- Carries one rotor of a folding drone; 50,000 a year.
- Datum: hinge axis; x along the arm, y toward the body, z from the ground; mm.
- Hinge: 4 mm pin. Washer below at z 35.6; above z 48 a socket, 10.5 wide, 2.4 deep. The body round the socket ends 8.2 mm outboard of the axis; its rear edge passes 11.7 mm behind the axis, slanting 14° aft toward the body's middle, and the corner between is rounded to 9. Straight aft lies 30.5° from the open arm's x, toward y. The front arm turns underneath: its knuckle, radius 8, and its outer wall, 8.9 from the axis, reach z 34.8; its heel, which reaches 14.4 from the axis, ends at z 32.7.
- Detent, working upward: keyed cam, 8.4 wide, 3.2 thick; spring, 6.6 × 7.2, 41 N.
- Stop: a fixed peg, 44° wide, radius 5.75 to 10, z 44 to 48, meets the open arm at 142.5° from x. The arm folds 31.7°.
- Motor: axis 137.3/1.3, base 19 wide at z 52.5, three M2 screws on a 12 circle at 45°, 135° and 315° from x, leads 8.2 out at 225°; its 23 bell turns from z 56.8.
- Leg: cap 25.2 wide up to z 41, two screws 5.3 either side of the motor axis, along y.
- Three 1.1 mm leads run inside, closed in by a 1.1 mm cover from below.
- Loads: thrust 2.2 N, reaction 0.04 N m, landing 5.9 N at x 145.

Landing is the worst case: 5.9 N × 145 mm = 0.86 N m at the hinge. The arm is therefore deepest just outside the knuckle, about 23 mm at x 21, and falls to 15 mm near the pod.

It is moulded in PC-ABS as a channel open below, with 1.3 mm walls. The leads are laid in, and the cover is welded to a step in the walls. That makes a box, which resists twist.

A 10.4 mm spigot on top runs in the socket, and the lower end runs on the pin. These bearings are 11.5 mm apart, so each takes 75 N. Between them lies the pocket for spring and cam, with keys that turn the cam. Webs 1.6 mm thick lead the bending from the walls into the pocket's boss.

One notch in the knuckle lets the leads out and gives the stop peg its path. A rib backs the face that hits the peg.

The pod's rim ends at z 56.5, 0.3 mm under the bell. A slot in its floor passes the motor's plug.

The model, in CadQuery:

```python
"""Rear left arm."""

import math
import cadquery as cq

WALL, SKIN = 1.5, 1.3  # floor under the motor; the arm's other walls
ARM_DRAFT, RIB_DRAFT = 1, 0.6
PILOT = 1.4
BOSS = 3.8
DEEP_PILOT = 8
LIP = 0.8
Z_BRIDGE = 48
KNUCKLE_R = 8
PIN_D = 4
SPIGOT_D, SPIGOT_L, SOCKET_L, HINGE_PLAY = 10.4, 2.5, 2.4, 0.1  # a knuckle runs in a socket at one end and on the pin at the other
CAM_D = 8.4
CAM_T = 3.2
CAM_TEETH = 6
KEY_W = 1.1
KEY_R = 3.45
KEY_DRAFT = 0.55
TOOTH_H = 0.75
CAM_LIFT = 0.45
SPRING_L = 7.2
PEG_R = (5.75, 10)
PEG_HALF = 22

# The arm lies along x from its hinge, with its pod set off to +y.
ROOT = 9.5
SPREAD = 30.5  # between the open arm and the body's axis
FOLD = 31.7  # from open until it rests on the body
POD = (137.3, 1.3)  # the rotor's axis
PLAN = [(0, -7.8), (ROOT, -9.3), (137, -9.3), (137, 8.3), (127.9, 8.3), (124.2, 0.5, 5.5), (0, 0.5)]
LOW, HIGH = 35.6, 47.8  # the knuckle's lower and upper face
SEAT = 52.5  # the motor's base
SEAM = 41  # between pod and leg
SOLE = 35.5  # underside of the leg's cap
BELLY = (33, 36.7)  # underside of the arm at its root and at the pod
PEGS = (21, 68, 116)  # where the cover is pegged
POD_D, POD_TOP_D, POD_SINK = 25.2, 24.1, 4
REAR_SHOULDER = [(ROOT, -10.2), (13.7, 1.5)]
REAR_BACK = [(-1, 57.7, 0.31), (140, 50.2, 0.04)]  # x, height of the inner edge, fall across
COVER_T, COVER_PEG, WEB, WEB_TIES = 1.1, 1.8, 1.6, [(0, -3.5), (7.4, -5.5), (11.8, -5.5)]
LEG_SCREW = 5.3
MOTOR_PCD = 12
MOTOR_HOLES, LEAD_ANGLE, LEAD_R, PLUG_SLOT = (45, 135, 315), 225, 8.2, 3
PHASE_D = 1.1
Z_LEADS = 38.2
LEAD_SIDE = 2.65


def lean(height, angle):
    """How far a drafted wall of that height leans."""
    return abs(height) * math.tan(math.radians(angle))


def polar(r, angle, centre=(0, 0)):
    return centre[0] + r * math.cos(math.radians(angle)), centre[1] + r * math.sin(math.radians(angle))


def outline(corners, inset=0, plane=cq.Plane.XY()):
    """The wire of a polygon with rounded corners, drawn in by inset."""
    if sum(a[0] * b[1] - a[1] * b[0] for a, b in zip(corners, corners[1:] + corners[:1])) < 0:
        corners = corners[::-1]
    points, bends = [cq.Vector(*c[:2]) for c in corners], []
    for k, p in enumerate(points):
        a, b = (p - points[k - 1]).normalized(), (points[(k + 1) % len(points)] - p).normalized()
        angle = math.atan2(a.cross(b).z, a.dot(b))
        p = p + cq.Vector(-a.y - b.y, a.x + b.x) * (inset / (1 + a.dot(b)))
        if len(corners[k]) > 2 and corners[k][2]:
            r = max(corners[k][2] - inset * math.copysign(1, angle), 0.3)
            run = r * math.tan(abs(angle) / 2)
            bends.append([p - a * run, p + (b - a).normalized() * (r / math.cos(angle / 2) - r), p + b * run])
        else:
            bends.append([p])
    path = cq.Workplane(plane).moveTo(bends[0][0].x, bends[0][0].y)
    for bend, after in zip(bends, bends[1:] + bends[:1]):
        if len(bend) == 3:
            path = path.threePointArc((bend[1].x, bend[1].y), (bend[2].x, bend[2].y))
        path = path.lineTo(after[0].x, after[0].y)
    return path.close()


def loft(*sections):
    return cq.Workplane(obj=cq.Solid.makeLoft([section.val() for section in sections], True))


def taper(corners, *levels):
    """A drafted extrusion of a plan through levels (z, inset)."""
    return loft(*(outline(corners, inset, cq.Plane.XY((0, 0, z))) for z, inset in levels))


def rib(corners, tip, root):
    """A rib or pocket that has its plan at the tip and widens to its root."""
    return taper(corners, (tip, 0), (root, -lean(root - tip, RIB_DRAFT)))


def along(profile, half):
    """A profile (x, z) extruded along y, by half to either side."""
    return outline(profile, 0, cq.Plane.XZ((0, half, 0))).extrude(2 * half)


def turn(places, *steps):
    """A round feature through steps (diameter, z), revolved at each place."""
    profile = [(0, steps[0][1]), *((d / 2, z) for d, z in steps), (0, steps[-1][1])]
    feature = cq.Workplane("XZ").polyline(profile).close().revolve(360, (0, 0, 0), (0, 1, 0)).val()
    return cq.Workplane("XY").pushPoints(places).eachpoint(lambda loc: feature.moved(loc))


def boss(places, d, tip, root):
    return turn(places, (d, tip), (d + 2 * lean(root - tip, RIB_DRAFT), root))


def bore(places, d, z0, z1):
    return cq.Workplane("XY", origin=(0, 0, z0)).pushPoints(places).circle(d / 2).extrude(z1 - z0)


def pilot(places, mouth, floor):
    """A screw's drafted pilot hole with its lead-in."""
    return turn(places, (PILOT + 0.5, mouth), (PILOT, mouth + math.copysign(0.3, floor - mouth)), (PILOT - 2 * lean(floor - mouth, RIB_DRAFT), floor))


def sector(radii, start, end, centre=(0, 0)):
    angles = [start + (end - start) * k / 6 for k in range(7)]
    return [polar(radii[0], a, centre) for a in angles] + [polar(radii[1], a, centre) for a in angles[::-1]]


def keyed(z, inset=0):
    """The wire of the cam with its keyways."""
    r, floor, half = CAM_D / 2 - inset, KEY_R - inset, KEY_W / 2 + inset
    mouth, corner = math.degrees(math.asin(half / r)), math.degrees(math.atan2(half, floor))
    step = 360 / CAM_TEETH
    path = cq.Workplane("XY", origin=(0, 0, z)).moveTo(*polar(r, mouth - step / 2))
    for k in range(CAM_TEETH):
        key = (k + 0.5) * step
        path = (
            path.threePointArc(polar(r, k * step), polar(r, key - mouth))
            .lineTo(*polar(math.hypot(floor, half), key - corner))
            .lineTo(*polar(math.hypot(floor, half), key + corner))
            .lineTo(*polar(r, key + mouth))
        )
    return path.close()


Z_CREST = Z_BRIDGE + SOCKET_L  # the floor of the socket in the bridge
CAM_GAP = TOOTH_H - CAM_LIFT  # between that and the cam's face
POD_TOP = SEAT + POD_SINK


def underside(x):
    return BELLY[0] + (BELLY[1] - BELLY[0]) * (x - ROOT) / (POD[0] - POD_D / 2 - ROOT)


def rear_back(inset):
    """All that lies under the rear arm's back, which falls toward the pod and toward the outside."""
    return loft(*(outline([(-12, 20), (12, 20), (12, z + 12 * fall - inset), (-12, z - 12 * fall - inset)], 0, cq.Plane.YZ((x, 0, 0))) for x, z, fall in REAR_BACK))


def flare(top, radius):
    """All that lies under a flat back that sweeps up to the pod."""
    profile = [(0, 15), (125, 15), (125, top), (POD_D / 2 + 1, top, radius), (POD_D / 2 - 1.4, top + 18), (0, top + 18)]
    solid = outline(profile, 0, cq.Plane.XZ()).revolve(360, (0, 0, 0), (0, 1, 0))
    return solid.rotate((0, 0, 0), (0, 0, 1), 10).translate((*POD, 0))


def rear_underside():
    """What lies under the rear arm: it steps up over the front knuckle, and round the leg's cap."""
    x = POD[0]
    below = along([(-40, 0), (x + 40, 0), (x + 40, SEAM), (x - 6, SEAM), (x - 6, underside(x - 6)), (ROOT + 0.1, BELLY[0]), (ROOT, LOW), (-40, LOW)], 40)
    return below.union(boss([POD], POD_D + 0.2, SEAM, 20))


def arm_form(inset=0):
    """The outside of an arm, or with an inset the room in it."""
    floor = SEAT - WALL * inset / SKIN if inset else POD_TOP
    back = rear_back(inset) if inset else rear_back(0).union(flare(49.4, 3))
    (x0, y0), (x1, y1) = REAR_SHOULDER
    taper_d = (POD_D - POD_TOP_D) * (floor - SEAM) / (POD_TOP - SEAM)
    return (
        taper(PLAN, (BELLY[0], inset), (60, inset + lean(60 - BELLY[0], ARM_DRAFT)))
        .intersect(back)
        .cut(cq.Workplane("XY", origin=(130, 0, floor - 0.5)).rect(40, 40).extrude(70.5 - floor))
        .cut(rib([(-5, y0), (x0 + inset, y0), (x1 + inset, y1), (-5, y1)], HIGH - inset, 62))
        .union(turn([POD], (POD_D - 2 * inset, SEAM), (POD_D - 2 * inset - taper_d, floor)))
        .union(turn([(0, 0)], (2 * (KNUCKLE_R - inset), LOW), (2 * (KNUCKLE_R - inset - lean(HIGH - inset - LOW, ARM_DRAFT)), HIGH - inset)))
    )


def knuckle_notch():
    """The notch that the leads leave by; in the rear arm the stop peg runs in it."""
    radii, start = (PEG_R[0] - 0.25, 11), 90 + SPREAD - FOLD - PEG_HALF - 1.5
    return taper(sector(radii, start, 90 + SPREAD + PEG_HALF), (LOW - 1, -lean(HIGH - LOW + 1, RIB_DRAFT)), (HIGH + 1, lean(1, RIB_DRAFT)))


def cam_pocket():
    """The room of cam and spring, with the keys that turn the cam."""
    depth = CAM_GAP + CAM_T + SPRING_L
    return loft(keyed(Z_CREST, -HINGE_PLAY / 2), keyed(Z_CREST - depth, lean(depth, KEY_DRAFT) - HINGE_PLAY / 2))


def motor_recess():
    return turn([POD], (POD_TOP_D - 2 * SKIN, SEAT), (POD_TOP_D - 2 * SKIN + 2 * lean(POD_SINK + 1, ARM_DRAFT), POD_TOP + 1))


def leg_screws(at=(0, 0)):
    return [(at[0], at[1] + side * LEG_SCREW) for side in (1, -1)]


def strip(inset, start, low, high):
    """The arm's plan from start to the pod's axis, between two heights over its underside."""
    band = [(x, underside(x) + z) for x, z in ((start, low), (POD[0], low), (POD[0], high), (start, high))]
    return taper(PLAN, (BELLY[0], inset), (60, inset + lean(60 - BELLY[0], ARM_DRAFT))).intersect(along(band, 20))


def cover_pegs():
    return [(x, PLAN[1][1] + 2.7) for x in PEGS]


def root_webs():
    """Webs that lead the arm's bending into the cam's boss."""
    (x, y), inner = cover_pegs()[0], PLAN[-1][1]
    edge, end = y + LEAD_SIDE - PHASE_D / 2 - 0.3, WEB_TIES[-1][0] + WEB / 2
    deep, shallow = max(LOW, underside(x) + COVER_T + 0.05), Z_LEADS + 2 * PHASE_D
    webs = rib([(2.4, -3.9), (4, -2.4), (KNUCKLE_R, edge), (end, edge), (end, edge - WEB), (KNUCKLE_R - 1.5, edge - WEB)], deep, 60)  # beside the leads
    for tie, reach in WEB_TIES:
        x0, x1 = tie - WEB / 2, tie + WEB / 2
        webs = webs.union(rib([(x0, -10), (x1, -10), (x1, reach), (x0, reach)], deep, 60))
    webs = webs.union(rib([(3, -3), (KNUCKLE_R - 0.5, edge - 0.2), (ROOT + 4, inner - SKIN / 2), (KNUCKLE_R, inner), (6, 4.5), (3, 3)], shallow, 60))  # over the leads
    return webs.intersect(arm_form(SKIN / 2))


arm = arm_form().cut(arm_form(SKIN))
arm = arm.cut(strip(LIP, ROOT - 1, -5, COVER_T))  # the step that the cover is welded to

# Knuckle
stop = 90 + SPREAD + PEG_HALF
arm = (
    arm.cut(rear_underside())
    .union(boss([(0, 0)], SPIGOT_D, LOW, HIGH - 0.5))
    .union(boss([(0, 0)], SPIGOT_D, HIGH + SPIGOT_L, HIGH - 0.5))
    .union(rib(sector((CAM_D / 2, KNUCKLE_R - 0.7), stop - 4, stop + 30), LOW, HIGH - 0.5))  # backs the open stop
    .union(root_webs())
    .cut(cam_pocket())
    .cut(bore([(0, 0)], PIN_D + HINGE_PLAY, LOW, HIGH))
    .cut(knuckle_notch())
)

# Motor seat
plug_slot = (
    cq.Workplane("XY", origin=(*polar(LEAD_R / 2, LEAD_ANGLE, POD), SEAT - WALL))
    .slot2D(LEAD_R + PLUG_SLOT, PLUG_SLOT, LEAD_ANGLE)
    .extrude(WALL)
)
arm = (
    arm.cut(motor_recess())
    .cut(bore([POD], 6, SEAT - WALL, SEAT))
    .cut(bore([polar(MOTOR_PCD / 2, a, POD) for a in MOTOR_HOLES], 2.2, SEAT - WALL, SEAT))
    .cut(plug_slot)  # passes the motor's plug
    .cut(bore([polar(LEAD_R, LEAD_ANGLE, POD)], 3.8, SEAT - WALL, SEAT))
    .union(boss(leg_screws(POD), BOSS, SOLE + 3, SEAT - 0.5))
    .cut(pilot(leg_screws(POD), SOLE + 3, SOLE + 3 + DEEP_PILOT))
)

# Sockets for the cover's pegs
room = arm_form(SKIN / 2)
for place in cover_pegs():
    mouth = underside(place[0]) + COVER_T + 0.05
    socket = boss([place], BOSS, mouth, 60).cut(
        turn([place], (COVER_PEG, mouth), (COVER_PEG, mouth + 2.6), (COVER_PEG - 0.3, mouth + DEEP_PILOT))
    )
    arm = arm.union(socket.intersect(room))

result = arm
```
